This plate joins a tilting instrument's post to two end pads that are bolted to a table. We need ten a year.

Take the plate's middle as datum, x along it, heights from the table. Each pad has a step at x = ±88 and, inside it, a ledge from ±75 to ±88, 7 mm high. Four M4 threads in each ledge lie at x = ±81.5, y = ±11 and ±33. The pads are 80 mm wide and 11 mm high, and the plate's top should be level with them.

The post's foot, 80 x 70 mm, sits on top with its middle at x = 32.5. It has 5.5 mm holes at 33.5 mm either side in x and 28 mm in y.

The post brings in up to 36 N m, tipping along x. Only the pads may touch the table. One person lifts the instrument, so weight counts. Dry indoor air.

The plate is milled from 6061-T6, underside first, 176 x 80 x 10 mm. With its top at 11 mm, it clears the table by 1 mm. Each end is cut away underneath by 6 mm over 13 mm, so it rests on the pad's ledge, and four 4.5 mm holes at each end take the M4 screws.

Two pockets of 54 x 60 mm, 6 mm deep, save weight underneath. They leave a 4 mm top and 10 mm side ribs. The four M5 threads for the foot lie between and beyond the pockets, so each has the full 10 mm of metal.

The tipping moment puts 36 / 0.163 = 221 N on each end. At the pocket's edge, 70.5 mm from the screws, that is 15.6 N m. The ribbed section there has a second moment of about 2,970 mm⁴, which gives 35 MPa, low for this alloy.

CAD program (FreeCAD, mm):

```python
"""Base plate. z = 0 is its underside, 1 mm above the table."""

import FreeCAD as App
import Part
from FreeCAD import Vector

BREAK = 0.5  # edge breaks
CLEAR = {3: 3.4, 4: 4.5, 5: 5.5, 6: 6.6}  # ISO 273 clearance holes
BASE_L, BASE_W, BASE_T, BASE_LIFT = 176, 80, 10, 1
TONGUE_L = 13
TONGUE_T = 7
PAD_SCREW_YS = (-33, -11, 11, 33)
FOOT_X = 32.5
BASE_POCKET, BASE_POCKET_DEPTH, BASE_POCKET_XS, POCKET_R = (54, 60), 6, (-38, FOOT_X), 8  # lightening pockets underneath
FOOT_SCREWS = [(x, y) for x in (-33.5, 33.5) for y in (-28, 28)]


def shifted(points, dx, dy):
    return [(x + dx, y + dy) for x, y in points]


PAD_SCREWS = [(side * (BASE_L - TONGUE_L) / 2, y) for side in (-1, 1) for y in PAD_SCREW_YS]


def over(points, z):
    return [Vector(x, y, z) for x, y in points]


def box(length, width, height, x=0):
    """A box standing on z = 0, centred on (x, 0)."""
    return Part.makeBox(length, width, height, Vector(x - length / 2, -width / 2, 0))


def holes(places, d, depth):
    return [Part.makeCylinder(d / 2, depth, p - Vector(0, 0, depth)) for p in places]


def borders(plate):
    """The outer edges of a plate's two broad faces."""
    return [e for e in plate.Edges if e.BoundBox.ZLength < 0.001]


def pocket(x):
    block = box(*BASE_POCKET, BASE_POCKET_DEPTH, x)
    corners = [e for e in block.Edges if e.BoundBox.ZLength > BASE_POCKET_DEPTH / 2]
    return block.makeFillet(POCKET_R, corners)


base = box(BASE_L, BASE_W, BASE_T)
base = base.makeChamfer(BREAK, borders(base))

cuts = [box(TONGUE_L, BASE_W, TONGUE_T - BASE_LIFT, side * (BASE_L - TONGUE_L) / 2) for side in (-1, 1)]
cuts += [pocket(x) for x in BASE_POCKET_XS]
cuts += holes(over(PAD_SCREWS, BASE_T), CLEAR[4], BASE_T)
cuts += holes(over(shifted(FOOT_SCREWS, FOOT_X, 0), BASE_T), 5, BASE_T)

result = base.cut(cuts).removeSplitter()
Part.show(result)
```
